A lineworker draws three oil-wetted fuses from the front of a transformer tank with an insulated stick. Oil that drips off them at the mouths of their tubes must not reach the rubber cable elbows below.

- Datum: the middle fuse's axis where it meets the upright tank front.
- The other two axes lie 160 mm to the left and right.
- The fuse tubes are 48 mm in diameter and slope up and outward at 18°. The lowest edge of each mouth is 202 mm in front of the wall.
- The tubes' lock nuts reach 61 mm below the axes at the wall. A tap changer's dial begins 165 mm below them. The part fits between.
- It stays on the tank front for life, inside a locked but unheated cabinet.
- It holds whatever drips until someone wipes it out.
- Quantity: 200 a year.

The drips start at the tubes' mouths, so those set the plan size. The tray is 480 mm wide, which leaves 56 mm outside the outer tubes, and 240 mm deep, so its front lip stands 35 mm beyond the lowest edge of the mouths.

It is a pan of 2.5 mm mild steel, laser cut, with all four edges folded up 25 mm and the corners welded shut. That holds about 4.75 × 2.35 × 0.225 = 2.5 L. The folded sheet leaves a 2.5 mm slot up each corner and a 5 mm square hole at its foot, and the weld must fill both. There is no drain hole, since anything that left by it would fall on the elbows.

The rear lip lies flat on the tank front and is the foot for the weld, so no bracket is needed. The weld runs all round the lip: oil that clings to a tube runs back down its slope to the tank front, and must not pass behind the tray, where no powder reaches the steel either. With its floor 95 mm below the axes, the lips end 70 mm below them and clear the lock nuts by 9 mm. The tray is powder coated with the tank.

The part in OpenSCAD (millimetres):

```openscad
// Drip tray. Keeps the oil that runs off a drawn fuse from the rubber elbows below.
// Drawn upside down, with its lips pointing down; the origin is the middle of its underside.
// In place it is turned over, and the origin lies 95 mm below the middle fuse's axis at the wall and 120 mm in front of the wall.

$fn = 96;

T = 2.5;  // sheet
R = 2.5;  // its inside bend radius
FOLD = T + R;
TRAY_SIZE = [480, 240];
TRAY_LIP = 25;
eps = 0.01;

w = TRAY_SIZE[0];
d = TRAY_SIZE[1];
lip = TRAY_LIP;

// Rectangle below y = 0 with its two upper corners rounded.
module round_top(width, height, r) {
    hull() {
        for (side = [-1, 1])
            translate([side * (width / 2 - r), -r])
                circle(r);
        translate([-width / 2, -height])
            square([width, height - r]);
    }
}

// Section across a sheet whose two edges are turned down; its top is y = 0.
module folded(size, lip) {
    difference() {
        round_top(size, lip, FOLD);
        translate([0, -T])
            round_top(size - 2 * T, lip - T + eps, R);
    }
}

union() {
    rotate([90, 0, 0])
        linear_extrude(height = d - 2 * FOLD, center = true)
            folded(w, lip);

    rotate([90, 0, 90])
        linear_extrude(height = w - 2 * FOLD, center = true)
            folded(d, lip);

    // front and rear lips run on across the corners; the weld fills the gaps beside them
    for (y = [-d / 2, d / 2 - T])
        translate([-w / 2, y, -lip])
            cube([w, T, lip - FOLD]);
}
```
